Three rubber flaps act as one-way valves under a vacuum ejector. This part is the seat they close on, and it also clamps their sheet. 240 a year.

U counts from the ejector's inlet face, Y from its middle.
- Flaps, 1 mm thick and 40 mm wide (Y ±20), lie at U 11.5 to 22.5, 35.5 to 46.5 and 59.5 to 76.5. Each is hinged at its lower U and lifts upward.
- The flap sheet's rim, 75 x 48.8 mm from U 6.5, must be pressed evenly against the body. The sheet lies in a recess there, 0.8 mm deep; round it the plate seats on the body's metal.
- M3 screws at U 18, 47 and 76, Y ±27. They are 12 mm long and pass another 2.5 mm of sheet below.
- The body above is 64 mm wide.
- About 780 L/min of air passes upward in all. A shut flap carries 70 kPa and must not be drawn through.
- Free height below the flap sheet: 5.5 mm for this part.

A flap needs a wide opening when lifted and close support when shut. Each therefore gets five slots, 4 mm wide, with 4 mm bars between them. At 70 kPa the rubber should sag only about 0.5 mm into a slot, to be confirmed on test.

The slots run over U 13.5 to 20.5, 37.5 to 44.5 and 64 to 74, and over Y ±18. That leaves each flap at least 2 mm of lap all round. Together they open about 430 mm², so 13 L/s passes at 30 m/s.

The plate also squeezes the sheet's rim between six screws, so it has to stay flat. At 4 mm it is stiff, and 12 − 4 − 2.5 = 5.5 mm of each M3 screw is left for the body.

The outline is 84 x 64 mm. All of it is flat, so it is laser cut from 5052-H32 sheet. Tumbling then takes off the burrs that would cut the rubber.

CAD program (build123d, mm):

```python
"""Valve plate. The bars between its slots carry the shut flaps.

X is minus U: the ejector's inlet face lies at x = 0. The underside is z = 0, and the flaps close on the top face.
"""

from build123d import *

M3 = (3, 0.5, 2.5, 3.4)
EJECTOR_W = 64
EAR_Y = 27
VALVE_U = 47
VALVE_L = 84
VALVE_T = 4
VALVE_R = 3
VALVE_SCREW_PITCH = 29
VALVE_PORTS, PORT_SLOT_W, PORT_SLOTS = ((13.5, 20.5), (37.5, 44.5), (64, 74)), 4, 5  # a shut flap sags 0.5 mm into a slot at 70 kPa
VALVE_SCREWS = [(-VALVE_U + k * VALVE_SCREW_PITCH, s * EAR_Y) for k in (-1, 0, 1) for s in (-1, 1)]


def valve_blank():
    """The plate's outline and screw holes."""
    with BuildSketch(mode=Mode.PRIVATE) as blank:
        with Locations((-VALVE_U, 0)):
            RectangleRounded(VALVE_L, EJECTOR_W, VALVE_R)
        with Locations(*VALVE_SCREWS):
            Circle(M3[3] / 2, mode=Mode.SUBTRACT)
    return blank.sketch


with BuildPart() as plate:
    with BuildSketch():
        add(valve_blank())
        for u0, u1 in VALVE_PORTS:
            with Locations((-(u0 + u1) / 2, 0)):
                with GridLocations(0, 2 * PORT_SLOT_W, 1, PORT_SLOTS):
                    SlotOverall(u1 - u0, PORT_SLOT_W, mode=Mode.SUBTRACT)
    extrude(amount=VALVE_T)

result = plate.part
```
